- Carries the cold bath tank in a floor-standing laboratory chiller; 500 a year.
- Datum: cabinet centre, this part's top face; x right, y rear.
- Corner posts, 30 mm square steel, start at x ±270, y ±318.
- Two 40x20 mm steel tubes run beneath along x, centred at y -195 and 165.
- Tank: four 30 mm insulators on M6 bolts at (±140,-160) and (±140,130), 180 N each when full.
- Lagged lines and sensors pass through: 69 mm across at (-85,20), 63 at (-205,-125), 57 at (-232.3,-56.7) and (-165.6,42.6), 66 at (215,-95) and (-200,100).
- Switch box above: M4 screws at y 322, x -230, -130, -30 and 70; its cable grommet, 24 mm across, dips in at (-60,305).
- M5 earth stud at (-15,305).
- Side panels at x ±313.8; front and rear panels reach in to y ±350.
- Indoor air; drips of glycol or ethanol.

Six lagged lines and sensors have to pass under a full tank, and the sheet must still carry 180 N at each foot. I use 2 mm S235, laser-cut and folded. It welds directly to the posts and tubes, and is powder-coated against drips.

Each foot stands 15 mm from the edge of a tube. If only a strip as wide as the insulator carried it, the stress would be 180 x 15 / (30 x 2² / 6) = 135 MPa, below the steel's 235.

Flanges 20 mm deep stiffen all four sides. The corners are notched, so that two plate edges meet each post for welding.

The large holes match the lagging, so the foam runs through unbroken. The narrowest web between them is 5.4 mm. The switch box's holes are 5.4 mm, for clinch nuts, because 2 mm of sheet would hold fewer than three M4 threads. The 30 mm cable hole clears the grommet by 3 mm all round.

The part in build123d (millimetres):

```python
"""Tank shelf."""

from math import cos, radians, sin, tan
from build123d import *

HALF_W = 315
SHEET, SHELF_T, BASE_T = 1.2, 2, 3
POST_X = 270
POST_Y = 318
SHELF_Y = 345
SHELF_RIM = 20
M6_CLEAR = 6.6
M4_CLINCH = 5.4
STUD_D = 5
TANK_Y = -15
TANK_FEET = [(x, TANK_Y + y) for x in (-140, 140) for y in (-145, 145)]
COIL_D = 19.05
COIL_R = 222
COIL_PITCH = 25
COIL_START = 210
Z_COIL = 890
LOWER_TURNS = 4
UPPER_TURNS = 3.75
COIL_BEND = 40
COIL_LEAD = 40
COIL_INWARD = 60
SLEEVE_D = 22.2
G_DRILL = 19.1
SOCKET_D = 28
PIPE_D = 19
SUCTION_D = 25
HOSE_WALL = 3
SUCTION = (-85, 20)
DRAIN = (-205, -125)
PROBE = (215, -95)
LEVEL = (-200, 100)
LAGGING = 19
BOX_X = -80
BOX_Y = 286
BOX_SCREWS = [(BOX_X + x, BOX_Y + 36) for x in (-150, -50, 50, 150)]
LOOM = (-60, 305)
CABLE_HOLE = 20
FRAME_EARTH = (-15, 305)
Y = Vector(0, 1, 0)
Z = Vector(0, 0, 1)


def polar(r, angle, z=0):
    return Vector(r * cos(radians(angle)), r * sin(radians(angle)), z)


def on_tank(r, angle, z):
    return polar(r, angle, z) + Y * TANK_Y


COIL_END = COIL_START + 360 * (LOWER_TURNS + UPPER_TURNS)
COIL_FOOT = on_tank(COIL_R, COIL_START, Z_COIL)
COIL_JOINT = COIL_FOOT + Z * COIL_PITCH * LOWER_TURNS
COIL_HEAD = on_tank(COIL_R, COIL_END, COIL_JOINT.Z + COIL_PITCH * UPPER_TURNS)
COIL_KNEE = COIL_HEAD + polar(COIL_LEAD + COIL_BEND * tan(radians(COIL_INWARD / 2)), COIL_END + 90)
INLET_TAIL = tuple(COIL_FOOT + polar(COIL_LEAD + COIL_BEND, COIL_START - 90))[:2]
OUTLET_TAIL = tuple(COIL_KNEE + polar(COIL_LEAD + COIL_BEND * (1 + tan(radians(COIL_INWARD / 2))), COIL_END + 90 + COIL_INWARD))[:2]
WALL_X = HALF_W - SHEET
HOSE_D, SUCTION_HOSE_D = PIPE_D + 2 * HOSE_WALL, SUCTION_D + 2 * HOSE_WALL
FLOOR_HOLES = [(SUCTION, SUCTION_D, SUCTION_D, SUCTION_HOSE_D), (DRAIN, PIPE_D, PIPE_D, HOSE_D), *[(p, SLEEVE_D, SLEEVE_D, COIL_D) for p in (INLET_TAIL, OUTLET_TAIL)],
               *[(p, G_DRILL, SOCKET_D, SOCKET_D) for p in (PROBE, LEVEL)]]


def flange(a, b, t, *outside):
    """The sheet bent down from the edge a-b of a plate under z = 0, with an inside radius of t.
    outside: the corners of its outer face, as (out from the edge, down)."""
    along = Vector(b) - Vector(a)
    with BuildPart() as part:
        with BuildSketch(Plane(a, x_dir=along.cross(Z), z_dir=-along)):
            with BuildLine():
                FilletPolyline((-t, 0), *[(u, -v) for u, v in outside], radius=2 * t)
                offset(amount=t, side=Side.RIGHT)
            make_face()
            split(bisect_by=Plane.YZ)
        extrude(amount=-along.length)
    return part.part


def rims(outline, t, depths):
    """Square flanges on the edges of an anticlockwise outline, by their depths; 0 leaves an edge plain."""
    return [flange(a, b, t, (2 * t, 0), (2 * t, depth)) for a, b, depth in zip(outline, outline[1:] + outline[:1], depths) if depth]


def pierced(outline, cutouts, t):
    """A plate under z = 0 with its cut-outs."""
    return Solid.extrude(Face(Wire.make_polygon(outline), [face.outer_wire() for face in cutouts]), -Z * t)


def drill(places, d, depth=None):
    """Holes in the part that is being built."""
    with Locations(*places):
        Cylinder(d / 2, 2 * (depth or 2 * BASE_T), mode=Mode.SUBTRACT)


def tray(half_y, t, depth):
    """A floor with four flanges, notched at the corners for the posts."""
    x, y = WALL_X - 2 * t, half_y - 2 * t
    half = [(-POST_X, -y), (POST_X, -y), (POST_X, -POST_Y), (x, -POST_Y), (x, POST_Y), (POST_X, POST_Y)]
    outline = half + [(-u, -v) for u, v in half]
    with BuildPart() as part:
        add(pierced(outline, [], t))
        add(rims(outline, t, [depth, 0, 0] * 4))
    return part.part


with BuildPart() as part:
    add(tray(SHELF_Y, SHELF_T, SHELF_RIM))
    for point, *_, d in FLOOR_HOLES:
        drill([point], d + 2 * LAGGING)
    drill(TANK_FEET, M6_CLEAR)
    drill([LOOM], CABLE_HOLE + 10)
    drill(BOX_SCREWS, M4_CLINCH)
    drill([FRAME_EARTH], STUD_D)

result = part.part
```
